- Forms the four sides of the control box on a rock-breaking arm's turret. Outdoors, dust and spray, IP65.
- Datum: centre of the floor plate's top face, z up. The floor is 500 × 240 mm; its bolt heads begin at x = ±217.
- Inside stand a controller (x 10 to 120, y ±78), a stop board (x −125 to −15, y ±50) and a relay (x −170 to −146, y ±65). The relay is 70 mm tall and needs about 25 mm above it for wires.
- On top lies a 6 mm lid on a rubber gasket, pressed to 2 mm by ten M5 × 16 screws at (±55, ±94), (±165, ±94) and (±194, 0).
- Thirteen cables leave on the −y side, each through an M16 × 1.5 gland with a 19 mm hexagon and 8 mm of thread.
- Six a year.

The contents need about 290 × 156 mm of floor, and the lid's screws must land in solid metal all round. A 400 × 200 × 12 mm hollow section in S355 does both: its walls are centred on y = ±94 and x = ±194, and an M5 thread keeps 3.5 mm of steel on either side. Sawing off 100 mm gives a closed ring with no corner seams to leak, and clears the relay and its wires.

The M5 holes are blind, with 13 mm of thread for the 8 mm that the screws reach in, so no water path opens into the box.

Thirteen glands in one row at 25 mm would leave about 3 mm between hexagon corners, too little for a spanner. They alternate between z = 56 and z = 80, which puts neighbours 35 mm apart. The 12 mm wall holds the gland's full thread without nuts inside.

The part in build123d (millimetres):

```python
"""Box wall."""

import math
from collections import namedtuple
from build123d import *

Drilled = namedtuple("Drilled", "at along d depth blind thread pitch honed point", defaults=(False, 0, 0, False, 118))
UP = (0, 0, 1)
DOWN = (0, 0, -1)
BOX_SIZE = (400, 200, 100)
BOX_WALL = 12
LID_SCREWS = [*((x, y) for x in (-165, -55, 55, 165) for y in (-94, 94)), *((x, 0) for x in (-194, 194))]  # on all four walls
GLANDS = [(x, 80 if x % 50 else 56) for x in range(-150, 151, 25)]


def stepped(*steps, start=0):
    """Diameters that follow each other from start, each as (diameter, up to z)."""
    return [p for (d, z), (_, before) in zip(steps, [(0, start), *steps]) for p in ((d, before), (d, z))]


PITCH = {3: 0.5, 5: 0.8, 6: 1, 8: 1.25, 10: 1.5, 12: 1.75, 16: 2, 20: 2.5, 24: 3, 30: 3.5, 36: 4}


def blind_tapped(at, along, d, thread, pitch=None, depth=None):
    pitch = pitch or PITCH[d]
    return Drilled(at, along, d, depth or thread + 3 * pitch, True, thread, pitch)


def drills(holes):
    """What the drills take away; a blind hole ends in the drill's point."""
    tools = []
    for hole in holes:
        core = hole.d - hole.pitch
        side = [(hole.d, 0), (hole.d, hole.depth)]
        if hole.blind:
            side = stepped((hole.d, hole.thread), (core, hole.depth)) if hole.thread else side
            side.append((0, hole.depth + core / 2 / math.tan(math.radians(hole.point / 2))))
        with BuildPart() as tool:
            with BuildSketch(Plane.XZ):
                Polygon((0, 0), *[(d / 2, z) for d, z in side], *[(0, hole.depth)] * (not hole.blind), align=None)
            revolve(axis=Axis.Z)
        tools.append(Plane(origin=hole.at, z_dir=hole.along) * tool.part)
    return tools


BOX_CORNER = 24
BOX_WALL_HOLES = [*(blind_tapped((*p, BOX_SIZE[2]), DOWN, 5, 13) for p in LID_SCREWS),
                  *(Drilled((x, -BOX_SIZE[1] / 2, z), (0, 1, 0), 16, BOX_WALL, False, BOX_WALL, 1.5) for x, z in GLANDS)]


def box_face(inner, *openings):
    with BuildSketch() as face:
        RectangleRounded(*BOX_SIZE[:2], BOX_CORNER)
        if inner:
            RectangleRounded(BOX_SIZE[0] - 2 * inner, BOX_SIZE[1] - 2 * inner, BOX_CORNER - inner, mode=Mode.SUBTRACT)
        for centre, d in openings:
            with Locations(centre):
                Circle(d / 2, mode=Mode.SUBTRACT)
    return face.sketch


face = box_face(BOX_WALL)
thick = BOX_SIZE[2]
holes = BOX_WALL_HOLES

with BuildPart() as piece:
    extrude(face, thick, dir=UP)
    if holes:
        add(drills(holes), mode=Mode.SUBTRACT)

result = piece.part
```
